A light two-part shell covers each rotor module, and something must hold its rear against air loads of about 30 N. It also has to keep two chassis plates apart at that height.

Centre the part on the module's middle plane. The plates' inner faces are 36 mm either side of it; they are 2 mm thick with 7.3 mm holes in line. Beyond them, the shell's inner faces rest 49 mm from the middle, where each half has a hole for an M4 × 10 screw. The shell is 1.2 mm thick. One plate is fitted last, sideways, over the part's end. Nothing else is close by. Outdoor use, 80 pieces a year.

Everything here lies on one axis, so this is a bar turned from 6061-T6, 98 mm long.

The middle 72 mm is 10 mm in diameter, and its shoulders set the gap between the plates. A 7.3 mm hole leaves 1.35 mm of shoulder all round to bear on. Both ends step down to 7 mm, pass through the plates and stop at the shell. A 0.3 mm chamfer helps the last plate slide on. The post is glued in the other plate, so it stays put when the shell is off.

Each end is tapped M4, 10 mm deep. The screw passes 1.2 mm of shell and has 8.8 mm left, so it never reaches the bottom. The 7 mm end keeps 1.5 mm of wall round the thread, enough for 30 N.

CAD program (build123d, mm):

```python
"""Tail post."""

from functools import cache
from build123d import *

SIDES = (1, -1)
THREAD = {3: 0.5, 4: 0.7, 5: 0.8, 6: 1, 12: 1}   # pitches; M12 is fine
POD_POSTS = {"nose": (182, 29, 73), "tail": (-216, 119, 49)}      # X, Z, and Y of the seat
FRAME_Y = 36
Z = Vector(0, 0, 1)


def facing(at, normal):
    """A place whose Z is the outward normal of a face."""
    return Plane(at, z_dir=normal).location


def spun(profile):
    """The solid that a profile of (radius, z) sweeps about Z."""
    return Solid.revolve(Face(Wire.make_polygon([(r, 0, z) for r, z in profile])), 360, Axis.Z)


def tapped(d, depth):
    """Cuts a blind tapped hole, with its deeper core hole, at each present location."""
    core, floor = (d - THREAD[d]) / 2, depth + 3 * THREAD[d]
    add(spun([(0, 0), (d / 2, 0), (d / 2, -depth), (core, -depth), (core, -floor), (0, -floor - 0.6 * core)]), mode=Mode.SUBTRACT)


POST_D, POST_END = 10, 7


def post_profile(which):
    """From the middle to one end"""
    end = POD_POSTS[which][2]
    return [(POST_D / 2, FRAME_Y), (POST_END / 2, FRAME_Y), (POST_END / 2, end - 0.3), (POST_END / 2 - 0.3, end)]


def fairing_post(which):
    half = post_profile(which)
    end = half[-1][1]
    with BuildPart() as post:
        add(spun([(0, -end), *[(r, -z) for r, z in half[::-1]], *half, (0, end)]))
        with Locations(*[facing((0, 0, s * end), Z * s) for s in SIDES]):
            tapped(4, 10)
    return post.part


@cache
def make_tail_post():
    return fairing_post("tail")


result = make_tail_post()
```
